The lower rear wheel of a rubber-lugged track is split in two, so that the belt can be laid on by hand. This is the outer part; the inner one is a flange that stays on the axle.

Distances are from the belt's middle, outward positive.

- Belt: 19 mm wide, 21 mm over the cable ties round it. Its tooth tips must run at a radius of 15.9 mm; its back is then at 19.5 mm.
- Inner flange: its face is at -11 mm, with a spigot 21.8 mm in diameter and 10 mm long.
- Axle: a 6 mm journal. The outer bearing, 6 x 15 x 5, lies from 4.5 to 9.5 mm. A washer and screw hold its inner ring and reach 12.4 mm.
- The part slides in under the slack belt and keeps it from running off outward.
- The axle is 34 mm above the floor.
- Load: 30 N from the belt and 60 N from landings.
- Two a year.

The belt's teeth need no grooves here, since this wheel only guides. A plain drum of 15.9 mm radius carries their tips, and a print in PETG does that well.

The drum is 22 mm long, so the ties pass with 0.5 mm at each side. Its inner end has a 1.2 mm chamfer that lifts the belt as the drum is pushed in. A recess 22 mm wide and 10.2 mm deep slips over the spigot with 0.1 mm all round, and keeps the two halves in line.

The flange is 53 mm across. It stands 7 mm above the belt's back, against sideways slip on steps, and still clears the floor by 7.5 mm.

The part is printed on this flange, and the bearing's seat is then bored to 14.95 mm for a light press. Even 90 N on this one bearing is only 90 / (15 x 5) = 1.2 MPa. The seat runs on to the outer face at 13.4 mm, so washer and screw lie sunk, away from step edges.

The model, in CadQuery:

```python
"""Spool."""

import cadquery as cq

SPOOL_BEARING = (6, 15, 5, 8.9)
PRINT_GRIP = 0.05
DRUM_R = 15.9
TREAD_W = 22
SPOOL_D, SPOOL_FLANGE, SPOOL_RIM = 53, 2.4, 1.6
SPOOL_SPIGOT, SPOOL_PLAY, DRUM_LEAD = (22, 10), 0.2, 1.2  # the inner flange's spigot in the drum; the drum's lead-in under the belt
BEARING_SPAN, SEAT_WEB = 19, 1.5  # over both bearings of an idler, and the shoulder between them


def turned(*corners):
    """The half section of a round piece about Z, from corners (radius, z)."""
    return cq.Workplane("XZ").polyline(corners).close()


def bearing_seat(bearing, face, grip, slope=0):
    """Corners (radius, z) of a seat with its lead-in, and a shoulder that touches the outer ring only"""
    r, floor = (bearing[1] - grip) / 2, BEARING_SPAN / 2 - bearing[2]
    return [(r - SEAT_WEB, floor - slope), (r, floor), (r, face - 0.5), (r + 0.5, face)]


SPOOL_FACE = TREAD_W / 2 + SPOOL_FLANGE
SPOOL_SIDE = [
    *bearing_seat(SPOOL_BEARING, SPOOL_FACE, PRINT_GRIP, slope=2),
    (SPOOL_D / 2, SPOOL_FACE),
    (SPOOL_D / 2, SPOOL_FACE - SPOOL_RIM),
    (DRUM_R, TREAD_W / 2),
]

web, recess, end = SPOOL_SIDE[0][0], SPOOL_SPIGOT[0] / 2, -TREAD_W / 2
floor = end + SPOOL_SPIGOT[1] + SPOOL_PLAY
spool = turned(
    *SPOOL_SIDE,
    (DRUM_R, end + DRUM_LEAD),
    (DRUM_R - DRUM_LEAD, end),
    (recess + 0.5, end),
    (recess, end + 0.5),
    (recess, floor),
    (web, floor),
).revolve(360, (0, 0, 0), (0, 1, 0))

result = spool
```
